A flap over the buttons of a machine switch turns a palm blow into a stop. Datum: centre of its frame, z outward from the box's front.

- Frame: 58 x 50 mm. The flap lands on it at z = 11, round a rim of 53.8 x 46 mm that rises to z = 13.
- Hinge: 2 mm pin along y at x = -35, z = 8, between lugs 24.8 mm apart.
- Catch on the frame: x = 29.2 to 31.6, 26 mm wide, up to z = 38.
- Covered buttons at x = ±13.5: red (right) ends at z = 26.8, green at 20.3. Shut, the flap presses red by 4.4 mm and leaves green alone.
- Mushroom on top: a round stem, 30 mm across, that stands at z = 26.5; 2.9 mm screws from inside at (0, ±12), 3 mm pegs at (±5, 0). Under it a latch slide, 10 mm wide, runs along x at z = 24.7.
- Blow: 50 N at the centre; 100 N without damage.
- Outdoors; 50,000 a year.

The flap is a lever: hinged at the left, struck in the middle, pressing red near the right. Of a 50 N blow, 50 x 35 / 48.5 = 36 N reaches the button.

I mould it in PA6 V0, tough enough for a palm blow, as a tray with 1.7 mm walls. Its edge lands on the frame all round, so a harder blow goes into the frame.

A ring boss under the floor ends at z = 22.4, which is 26.8 - 4.4. A second one lies over green and stays 2.1 mm above it.

The slide runs in a channel 10.4 mm wide, open at the top, where the mushroom closes it. Two 3.2 mm holes take the mushroom's pegs.

On the right, a loop passes over the catch. Its outer bar begins at x = 37.7, far enough out to clear the catch's top corner by about 1 mm as the flap swings. The hinge knuckle is 24.2 mm long, with a 2.4 mm bore that turns freely on the pin.

The model, in build123d:

```python
"""Flap."""

from build123d import *

DRAFT = 0.6
PLAY = 0.2
CUT = Mode.SUBTRACT
CLEAR = 3.2
FRAME_W, FRAME_H, FRAME_R, FRAME_WALL = 58, 50, 2.5, 1.7
FRAME_STEP = 11
BUTTON_X = 13.5
BUTTONS = [(-BUTTON_X, 0), (BUTTON_X, 0)]
HINGE_X = -35
HINGE_Z = 8
HINGE_D = 7
HINGE_L = 30
HINGE_PIN = 2
LUG_T = 2.6
FLAP_FLOOR, FLAP_EDGE, FLAP_CROWN, RING_H = 23, 24.7, 26.4, 0.6
LOOP_W, LOOP_END, LOOP_BAR, LOOP_Z, LOOP_T = 34, 41, 3.3, 21, 2.4
HEAD_SCREWS, PEG_X, PEG_D = [(0, -12), (0, 12)], 5, 3
PEGS = [(-PEG_X, 0), (PEG_X, 0)]
HEAD_STEM = 30
SLIDE_W = 10


def block(w, h, r, z0, z1, at=((0, 0),), taper=DRAFT, mode=Mode.ADD, plane=Plane.XY):
    """Rounded rectangles at z0, narrowing by the draft toward z1."""
    with BuildSketch(plane.offset(z0)) as outline:
        with Locations(*at):
            RectangleRounded(w, h, r) if r else Rectangle(w, h)
    draw(outline.sketch, z1 - z0, taper, mode, plane)


def post(d, z0, z1, at=((0, 0),), taper=DRAFT, mode=Mode.ADD, plane=Plane.XY):
    """Circles at z0, narrowing by the draft toward z1."""
    with BuildSketch(plane.offset(z0)) as outline:
        with Locations(*at):
            Circle(d / 2)
    draw(outline.sketch, z1 - z0, taper, mode, plane)


def hole(d, z0, z1, at=((0, 0),), plane=Plane.XY):
    post(d, z0, z1, at, 0, CUT, plane)


def draw(sketch, height, taper=DRAFT, mode=Mode.ADD, plane=Plane.XY):
    """A sketch, extruded with draft."""
    way = plane.z_dir * (1 if height > 0 else -1)
    for face in sketch.faces():
        with BuildPart() as prism:
            extrude(face, abs(height), way)
            if taper:
                draft(prism.faces().filter_by(plane, reverse=True), Plane(face.center(), z_dir=way), taper)
        add(prism.part, mode=mode)


def crowned(w, h, r, edge, crown, mode):
    """The flap's outside or inside: a tray that bulges along its length."""
    with BuildPart() as tray:
        with BuildSketch(Plane.XZ):
            with BuildLine():
                ThreePointArc((-FRAME_W / 2, edge), (0, crown), (FRAME_W / 2, edge))
                Polyline((FRAME_W / 2, edge), (FRAME_W, 0), (-FRAME_W, 0), (-FRAME_W / 2, edge))
            make_face()
        extrude(amount=FRAME_H, both=True)
        block(w, h, r, FRAME_STEP, crown + 1, mode=Mode.INTERSECT)
        fillet(tray.faces().sort_by(Axis.Z)[-1].edges(), r / 2)
    add(tray.part, mode=mode)


inside_w, knuckle = FRAME_W - 2 * FRAME_WALL, HINGE_L / 2 - LUG_T - 0.3
with BuildPart() as flap:
    crowned(FRAME_W, FRAME_H, FRAME_R, FLAP_EDGE, FLAP_CROWN, Mode.ADD)
    with BuildSketch(Plane.XY.offset(LOOP_Z)):  # loop that passes over the catch
        with Locations((LOOP_END - 10, 0)):
            RectangleRounded(20, LOOP_W, 4)
            RectangleRounded(20 - 2 * LOOP_BAR, LOOP_W - 2 * LOOP_BAR, 0.6, mode=CUT)
    extrude(amount=LOOP_T)
    with BuildSketch(Plane.XZ):  # hinge leaf
        root, cheek = 1 - FRAME_W / 2, HINGE_X + HINGE_D / 2
        Polygon((HINGE_X - 1, HINGE_Z + 3.2), (cheek, HINGE_Z), (cheek + 0.2, FRAME_STEP + 0.5), (root, FRAME_STEP + 0.5),
                (root, FRAME_STEP + 3), align=None)
        with Locations((HINGE_X, HINGE_Z)):
            Circle(HINGE_D / 2)
            Circle(HINGE_PIN / 2 + PLAY, mode=CUT)
    extrude(amount=knuckle, both=True)
    block(HINGE_D, 14, 0, HINGE_Z - HINGE_D / 2, HINGE_Z - 2.4, [(HINGE_X, 0)], 1, CUT)
    crowned(inside_w, FRAME_H - 2 * FRAME_WALL, 1, FLAP_FLOOR, FLAP_CROWN - FRAME_WALL, CUT)
    block(inside_w + 0.4, SLIDE_W + 4, 0, FLAP_FLOOR, FLAP_EDGE, taper=0)  # back of the slide's channel
    post(HEAD_STEM + 1, FLAP_EDGE + 0.2, FLAP_CROWN + 0.1, taper=0)  # seat of the mushroom
    post(6, FLAP_EDGE - 0.2, FLAP_CROWN, HEAD_SCREWS, 0)
    block(FRAME_W, SLIDE_W + 2 * PLAY, 0, FLAP_EDGE, FLAP_CROWN + 1, taper=0, mode=CUT)
    post(7.4, FLAP_FLOOR, FLAP_FLOOR - RING_H, BUTTONS, 10)  # ring bosses; one presses the stop button
    hole(3.6, FLAP_FLOOR - RING_H, FLAP_FLOOR, BUTTONS)
    hole(PEG_D + PLAY, FLAP_FLOOR, FLAP_EDGE, PEGS)
    hole(CLEAR, FLAP_FLOOR, FLAP_CROWN + 1, HEAD_SCREWS)

result = flap.part
```
